- Carries heat inside a closed robot joint, from a plate under the drive's transistors down to the motor's rear plate: 4.3 W at full load, with at most 7 K lost in this piece.
- Datum: the joint's axis where it meets the rear plate's top face.
- Below: the rear plate at z = 0, with M4 threads at x = ±7.5, y = 36.
- Above: the transistors' plate, its underside at z = 34.7. Two countersunk M4 × 45 screws come down through it at the same places.
- Between them, several discs leave a notch from x = -13.5 to 13.5, starting at y = 31. A slot for the motor's leads begins at y = 40.5.
- Three joints of each robot need one; 1,500 a year.

Heat wants the largest section that the notch allows. A standard 25 × 8 mm flat bar fits, with 1 mm to the discs on three sides and 0.5 mm to the leads' slot, so only the ends need facing, to a length of 34.7 mm.

Two 4.5 mm holes run right through, so the long screws clamp plate, post and motor together and press both joints shut. They leave 25 × 8 − 2 × 15.9 = 168 mm² of metal. In 6061, at 167 W/mK, that is 0.0347 / (0.000168 × 167) = 1.2 K/W, or 5.3 K at 4.3 W, inside the 7 K allowed. Steel, at about 50 W/mK, would lose some 18 K.

The bar is milled at both ends, drilled and tumbled.

CAD program (build123d, mm):

```python
"""Heat post."""

from build123d import *

PILLAR = 12
SPACER = 8
BOARD_STANDOFF = 12
CARRIER = 2
PCB = 1.6
SPIDER = 4
SPIDER_H = PILLAR + CARRIER + SPACER + PCB
READER_H = (SPIDER_H - PCB, SPIDER_H + SPIDER)
BOARD_H = READER_H[1] + PCB + BOARD_STANDOFF
HEAT_POST = (25, 8)
HEAT_POST_Y = 36
HEAT_SCREW = (4, 45)
HEAT_SCREW_PITCH = 15
HEAT_PLATE = (46, 28, 4)
GAP_FILLER = 2.5
HEAT_PLATE_H = BOARD_H - GAP_FILLER - HEAT_PLATE[2]
THREADS = {2.5: (0.45, 2.9, 4.5, 2), 3: (0.5, 3.4, 5.5, 2.5), 4: (0.7, 4.5, 7, 3), 5: (0.8, 5.5, 8.5, 4), 6: (1, 6.6, 10, 5)}
UP, DOWN = (Align.CENTER, Align.CENTER, Align.MIN), (Align.CENTER, Align.CENTER, Align.MAX)


def clearance(d):
    return THREADS[d][1]


def bore(places, dia, depth):
    """Cuts a hole below each place."""
    with Locations(*places):
        Cylinder(dia / 2, depth, align=DOWN, mode=Mode.SUBTRACT)


def heat_holes(z):
    return [Pos(x * HEAT_SCREW_PITCH / 2, HEAT_POST_Y, z) for x in (-1, 1)]


with BuildPart() as piece:
    with Locations((0, HEAT_POST_Y)):
        Box(*HEAT_POST, HEAT_PLATE_H, align=UP)
    bore(heat_holes(HEAT_PLATE_H), clearance(HEAT_SCREW[0]), HEAT_PLATE_H)

result = piece.part
```
